A toy claw's roll gear can be pushed 3.5 mm forward out of mesh by hand, and this sliding part carries the pieces that move it. From the elbow shaft, it holds a cross bar with a 12 mm tab at 63 mm, where rubber bands pull back and a finger pushes, and two upright forks with 25 mm tabs at 119.7 and 126.3 mm, all of 3 mm board; the 32 mm gear turns between the forks with its axis 15 mm above the part's middle. The forearm's inner walls leave 23 mm of width as far as 116 mm, and a fixed plate from 135 to 138 mm offers two guide slots of 4.3 × 3.3 mm, 12.5 mm to each side of the middle. The gear pushes back with about 2 N; we need 3,000 a year.

The forces are a few newtons and all the neighbours are 3 mm board, so a laser-cut MDF plate is enough.

Its rear part is 22.4 mm wide and slides between the inner walls with 0.3 mm on each side. Past their ends it widens to 29 mm, to surround the forks' 25 mm tabs. That leaves only 2 mm of wood outside each tab, which the small load allows.

The gear reaches 16 mm below its axis, so it dips into the plate. An opening 18 mm wide between the forks clears it: the gear is 17.2 mm wide at the plate's upper face.

Two prongs, 4 mm wide, run in the fixed plate's slots. They start at 130.5 mm, so after the full 3.5 mm of travel their roots are still 1 mm short of that plate. A window in the middle takes out wood that carries nothing.

The model, in build123d:

```python
"""Clutch plate."""

from math import cos, radians, tan
from build123d import *

T = 3  # MDF; set to each batch's measured board, 2.8 to 3.2, it sizes the slots anew and leaves tabs, seats and the kerf offset as they are
H = T / 2
FIT = 0.08  # a slot is this much tighter than its tab
PLAY = 0.3
LEAD = 0.6  # lead-in radius on tabs
MODULE = 2
FLAT = Plane.XY.offset(-H)
INNER_Y = 13
NOSE_X = 136.5
WHEEL_TEETH = 21
WHEEL_X = 101
GEAR_X = WHEEL_X + WHEEL_TEETH * MODULE / 2 + 1
HORN_BAR_X = 63
FORK_X, FORK_TAB, HORN_BAR_TAB, PRONG = (GEAR_X - T - PLAY, GEAR_X + T + PLAY), (-12.5, 12.5), (-6, 6), (10.5, 14.5)


def contour(points, r):
    """A face through the points; each corner is rounded by r, or by its own third value."""
    corners = []
    for a, b, c in zip(points[-1:] + points[:-1], points, points[1:] + points[:1]):
        here = Vector(b[:2])
        back, on = Vector(a[:2]) - here, Vector(c[:2]) - here
        half = radians(back.get_angle(on)) / 2
        run = min((b[2] if len(b) > 2 else r) / tan(half), 0.45 * back.length, 0.45 * on.length)
        back, on = back.normalized(), on.normalized()
        if run < 0.15:
            corners.append([here])
        else:
            crown = here + (back + on).normalized() * (run / cos(half) - run * tan(half))
            corners.append([here + back * run, crown, here + on * run])
    edges = []
    for corner, following in zip(corners, corners[1:] + corners[:1]):
        if len(corner) == 3:
            edges.append(Edge.make_three_point_arc(*corner))
        edges.append(Edge.make_line(corner[-1], following[0]))
    face = Face(Wire(edges))
    return face if face.normal_at().Z > 0 else -face


def outline(*points, r=1.5):
    add(contour(list(points), r))


def window(*points, r=1.5):
    add(contour(list(points), r), mode=Mode.SUBTRACT)


def about_x(*half):
    """A whole outline from its half above the X axis."""
    return [*half, *[(p[0], -p[1], *p[2:]) for p in half[::-1] if p[1]]]


def corners(xs, ys):
    return [(xs[0], ys[0]), (xs[1], ys[0]), (xs[1], ys[1]), (xs[0], ys[1])]


def about(middle, size=T):
    return middle - size / 2, middle + size / 2


def notch(xs, ys, r=0):
    window(*corners(xs, ys), r=r)


def tight(span):
    return min(span) + FIT / 2, max(span) - FIT / 2


def slot_y(x, span):
    notch(about(x), tight(span))


# Carries the forks; its prongs slide in the nose plate
with BuildPart() as piece:
    with BuildSketch(FLAT):
        edge = INNER_Y - H - PLAY
        outline(*about_x((HORN_BAR_X - 5, edge), (116.5, edge), (116.5, PRONG[1]), (NOSE_X + 1, PRONG[1]), (NOSE_X + 1, PRONG[0]), (130.5, PRONG[0])), r=LEAD)
        slot_y(HORN_BAR_X, HORN_BAR_TAB)
        for x in FORK_X:
            slot_y(x, FORK_TAB)
        notch(FORK_X, (-9, 9))
        window(*about_x((82, 5), (106, 5)))
    extrude(amount=T)

result = piece.part
```
